In the gearbox that lifts a toy robot's arm, this gear takes the motion from a worm and passes it on, slower, to the next shaft. Heights are measured from the plane of the worm's axis.

- It runs free on a fixed steel pin, 2 mm across, between bosses at −1.7 and +6.2 mm.
- Worm: single start, module 0.5, pitch diameter 5 mm, 6 mm over the thread. Its axis crosses 8.05 mm from the pin, which includes 0.05 mm of clearance.
- Next gear: 30 teeth, module 0.5, 20°, profile shift −0.3, on a parallel shaft 10 mm away. Its teeth lie from 3.4 to 5.8 mm.
- Torque up to 0.016 N m at 360 rpm, in short runs with grease.
- It should be quiet.
- One per robot, 100,000 a year.

Both tooth counts follow from the centre distances. The worm leaves a pitch diameter of 2 × (8.05 − 0.05 − 2.5) = 11 mm, or 22 teeth. The next shaft at 10 mm asks for 40 teeth in all, so the pinion has 10.

Moulded acetal runs quietly on a steel pin, and makes wheel and pinion one piece that can't slip.

Ten teeth would be undercut at the root. A profile shift of +0.3 thickens them, and matches the −0.3 of the next gear, so the distance stays 10 mm. With 0.016 / 0.0025 = 6.4 N on 2.4 mm of width and a form factor of 0.3, a tooth sees about 18 MPa.

The wheel is 3 mm thick and centred on the worm. The pinion goes on to 6 mm and overlaps the next gear fully. That leaves 0.4 mm of end play in all. The bore is 2.1 mm, for a free fit.

CAD program (CadQuery, mm):

```python
"""Worm wheel 10."""

import math
import cadquery as cq


def polar(r, degrees):
    return r * math.cos(math.radians(degrees)), r * math.sin(math.radians(degrees))


MODULE = 0.5
BACKLASH = 0.14
PROFILE_SHIFT = {10: 0.3, 30: -0.3}  # by the number of teeth
WHEEL_TEETH = 22
ARM_TEETH = (10, 30, 10, 30)
GEAR_PIN = 2


def gear(teeth, z0, z1):
    """A spur gear of module MODULE with a tooth on +X, thinned for backlash."""
    pitch, angle, shift = MODULE * teeth / 2, math.radians(20), MODULE * PROFILE_SHIFT.get(teeth, 0)
    base = pitch * math.cos(angle)
    tip = pitch + shift + MODULE * (1 if teeth > 13 else 0.85)
    root = pitch + shift - 1.25 * MODULE
    foot = max(base, root)
    middle = (foot + tip) / 2

    def half(r):
        a = math.acos(min(base / r, 1))
        thickness = (math.pi * MODULE + 4 * shift * math.tan(angle) - BACKLASH) / (4 * pitch)
        return math.degrees(thickness + math.tan(angle) - angle - math.tan(a) + a)

    def spot(r, side, k):
        return polar(r, 360 * k / teeth + side * half(max(r, foot)))

    profile = cq.Workplane("XY", origin=(0, 0, z0)).moveTo(*spot(root, 1, -1))
    for k in range(teeth):
        profile = profile.lineTo(*spot(root, -1, k))
        if foot > root:
            profile = profile.lineTo(*spot(foot, -1, k))
        profile = (
            profile.threePointArc(spot(middle, -1, k), spot(tip, -1, k))
            .lineTo(*spot(tip, 1, k))
            .threePointArc(spot(middle, 1, k), spot(foot, 1, k))
        )
        if foot > root:
            profile = profile.lineTo(*spot(root, 1, k))
    return profile.close().extrude(z1 - z0)


def bore(d, z0, z1, lead=0.25):
    """A through hole with a lead-in at each mouth."""
    r = d / 2
    return (
        cq.Workplane("XZ")
        .polyline([
            (0, z0 - 1), (r + lead, z0 - 1), (r + lead, z0), (r, z0 + lead),
            (r, z1 - lead), (r + lead, z1), (r + lead, z1 + 1), (0, z1 + 1),
        ])
        .close()
        .revolve(360, (0, 0), (0, 1))
    )


pinion = ARM_TEETH[0]

wheel = (
    gear(WHEEL_TEETH, -1.5, 1.5)
    .union(gear(pinion, 1.5, 6))
    .cut(bore(GEAR_PIN + 0.1, -1.5, 6))
)

result = wheel
```
